Holder for the right-hand end of a lamp bar on the front of an underwater vehicle. Origin: the bar's middle; x right, y up, z forward.

What it meets:
- the bar's metal core, 15.9 mm in diameter, ending at x = 52;
- a clear tube round the core, 22 mm outside, ending at x = 36;
- a cable fitting in the core's end, 13.6 mm across, its cable leaving along x;
- the vehicle's front plate, flat at z = -13, with a hole for an M4 screw at x = 66, y = -27; its upper edge falls from y = -2 at x = 33 to y = -12 at x = 56;
- a hull ring of 118 mm diameter, centred at y = -72, with an ear 16 mm high on each side that reaches 70 mm from its axis, which slides out forward past the holder during service.

It should stop the core from moving outward, cover as little of the lit tube as it can, and let water reach the core's end to cool it. Loads are only knocks. Sea and fresh water; 20 a year.

A round socket with an arm off to one side is quick to print in PA12, which needs no protection from salt.

The socket is 26 mm across, so its back is level with the plate's face, and runs from x = 33 to 56. The plate's edge lies below its middle, so only the lower part of the flat foot behind it, 22 mm wide, rests on the plate. It covers only 3 mm of the clear tube. Inside it steps down: 22.4 mm for the tube, 16.4 for the core as far as x = 52, then 14 right through. The last step is the shoulder that stops the core, while the cable fitting passes with 0.2 mm all round. That narrow gap alone bares only about 9 mm² of the core's end, too little to cool it. So two windows, 10 mm square, go through the socket's wall above and in front of the core, from x = 40 to 50. Each bares 10 mm of the core's length over an arc of 10.8 mm, which makes about 216 mm² of its side for the two; the cooling is still to be tested.

The core has 0.25 mm of room all round in its 16.4 mm bore. A bore of 16 mm would leave it only 0.05, less than a print in PA12 holds, so it might not go in.

An arm 14 mm wide and 8 thick lies flat on the plate and slants out and down to the M4 hole. At its nearest the block is about 68 mm from the hull's axis, so the 59 mm radius of the ring goes by freely. Its ears pass 30 mm below the arm.

CAD program (CadQuery, mm):

```python
"""Right bar block. Its origin is the middle of the bar, z points forward."""

import math

import cadquery as cq

CLEAR = {2: 2.4, 2.5: 2.9, 3: 3.4, 4: 4.5, 5: 5.5, 6: 6.6}  # clearance holes, ISO 273
PLATE_Y, PLATE_T = 190, 12  # inner face, thickness
PLATE_OUT = PLATE_Y + PLATE_T
BAR_Y, BAR_Z, BAR_HALF, BAR_TUBE_D, BAR_TUBE_HALF = -215, 72, 56, 22, 36
BLOCK_BORE = 16.4  # the core goes in, with 0.25 all round
BAR_CORE_HALF = 52
BLOCK_D, BLOCK_START, BLOCK_SCREW, BLOCK_LUG_T = 26, 33, (66, 45), 8
BLOCK_HOLE = 14  # the cable fitting passes, with 0.2 all round
BLOCK_WINDOW, BLOCK_WINDOW_X = 10, 45  # side and middle of the square windows that let water reach the core

back, screw = BAR_Y + PLATE_OUT, (BLOCK_SCREW[0], BLOCK_SCREW[1] - BAR_Z)
middle = ((screw[0] + BAR_HALF - 8) / 2, (screw[1] - 8) / 2)
dx, dy = screw[0] - middle[0], screw[1] - middle[1]

foot = (
    cq.Workplane("YZ", origin=(BLOCK_START, 0, 0))
    .center(0, back + BLOCK_LUG_T / 2)
    .rect(BLOCK_D - 4, BLOCK_LUG_T)
    .extrude(BAR_HALF - BLOCK_START)
)
lug = (
    cq.Workplane("XY", origin=(middle[0], middle[1], back))
    .slot2D(2 * math.hypot(dx, dy) + 14, 14, math.degrees(math.atan2(dy, dx)))
    .extrude(BLOCK_LUG_T)
)
block = (
    cq.Workplane("YZ", origin=(BLOCK_START, 0, 0))
    .circle(BLOCK_D / 2)
    .extrude(BAR_HALF - BLOCK_START)
    .union(foot)
    .union(lug)
    .cut(cq.Workplane("YZ").circle(BAR_TUBE_D / 2 + 0.2).extrude(BAR_TUBE_HALF + 0.3, both=True))
    .cut(cq.Workplane("YZ").circle(BLOCK_BORE / 2).extrude(BAR_CORE_HALF, both=True))
    .cut(cq.Workplane("YZ").circle(BLOCK_HOLE / 2).extrude(2 * BAR_HALF, both=True))
)

window = cq.Workplane("XY", origin=(BLOCK_WINDOW_X, 0, 0))
block = (
    block
    .cut(window.box(BLOCK_WINDOW, BLOCK_D, BLOCK_WINDOW, centered=(True, False, True)))  # above the core
    .cut(window.box(BLOCK_WINDOW, BLOCK_WINDOW, BLOCK_D, centered=(True, True, False)))  # in front of it
    .cut(cq.Workplane("XY").center(*screw).circle(CLEAR[4] / 2).extrude(BLOCK_D, both=True))
)

result = block
```
